Slung under the bed of a tube laser cutter, one of these carries the lifter of the parts table and a second, identical one carries the air valves, which makes 80 a year. From the bed's centre plane (y) and the floor (z), it hangs from two beams centred at y = -405 and 405 with undersides at z = 220 and 450, and it offers a seat at z = 150 for a lifter base of 420 x 176 mm centred at y = 135 (four M10, 90 mm either way along the bed and 40 mm across), for a valve block with the same pattern at y = 0, and for an exhaust valve with two M10 at y = -180, 45 mm either way. Lifter, table and part weigh 7.3 kN together; table and part, 6.6 kN of it, bear down at y = 0, 135 mm in front of the lifter's centre. Under them two 12 x 65 mm ribs may stand along the seat's edges.

One bent plate can be hanger and seat at once. I take 10 mm S235, 450 mm wide, laser cut and bent with 14 mm inside radii. The front wall rises to z = 220 and the rear one to 450, each to the middle of its beam's underside, where it is welded.

The bare floor is too weak for the lifter: on an 800 mm span, 6.6 kN at y = 0 and 0.7 kN at y = 135 put 3.53 kN on the front wall. All of the load enters through the lifter, 535 mm from that wall, which gives 1.89 kN m, and on 450 x 10 mm that is 252 MPa, above the steel's yield point of 235. With the two ribs it falls to about 51 MPa. The valves are light, so their saddle needs no ribs.

All ten 11 mm holes are cut in every piece, so either saddle fits either place. The screws come up from below, where they can be reached with the lifter standing. Three notches, 40 mm wide and 20 mm deep, interrupt the front wall's top edge.

The part in CadQuery (millimetres):

```python
"""Saddle. Slung under both beams; one carries the table's lifter, the other the valve island."""

import cadquery as cq

CLEAR = {3: 3.4, 4: 4.5, 5: 5.5, 6: 6.6, 8: 9, 10: 11, 12: 13.5, 14: 15.5, 16: 17.5}  # ISO 273 medium
BED_Y, BED_Z, STEP = 480, 220, 230
BEAM = (150, 300, 10, 20)
BEAM_Y = BED_Y - BEAM[0] / 2
SADDLE_L = 450
SADDLE_Z = 140
SADDLE_T = 10
SADDLE_SCREWS = [(x, y) for x in (-90, 90) for y in (-40, 40)]
DUMP_Y = -180
DUMP_SCREWS = [(x, DUMP_Y) for x in (-45, 45)]
LIFTER_Y = 135
LIFTER_SCREWS = [(x, LIFTER_Y + y) for x, y in SADDLE_SCREWS]

piece = (
    cq.Workplane("YZ")
    .polyline([
        (-BEAM_Y, BED_Z),
        (-BEAM_Y, SADDLE_Z),
        (BEAM_Y, SADDLE_Z),
        (BEAM_Y, BED_Z + STEP),
        (BEAM_Y - SADDLE_T, BED_Z + STEP),
        (BEAM_Y - SADDLE_T, SADDLE_Z + SADDLE_T),
        (-BEAM_Y + SADDLE_T, SADDLE_Z + SADDLE_T),
        (-BEAM_Y + SADDLE_T, BED_Z),
    ])
    .close()
    .extrude(SADDLE_L / 2, both=True)
)
piece = piece.edges("|X").edges(">>Z[1]").fillet(14)
piece = piece.edges("|X").edges("<Z").fillet(14 + SADDLE_T)

notches = (
    cq.Workplane("XZ")
    .pushPoints([(x, BED_Z) for x in (-155, 0, 155)])
    .rect(40, 40)
    .extrude(BED_Y)
    .edges("|Y")
    .fillet(6)
)
screws = (
    cq.Workplane("XY", origin=(0, 0, SADDLE_Z))
    .pushPoints(SADDLE_SCREWS + LIFTER_SCREWS + DUMP_SCREWS)
    .circle(CLEAR[10] / 2)
    .extrude(BED_Z - SADDLE_Z)
)

result = piece.cut(notches).cut(screws)
```
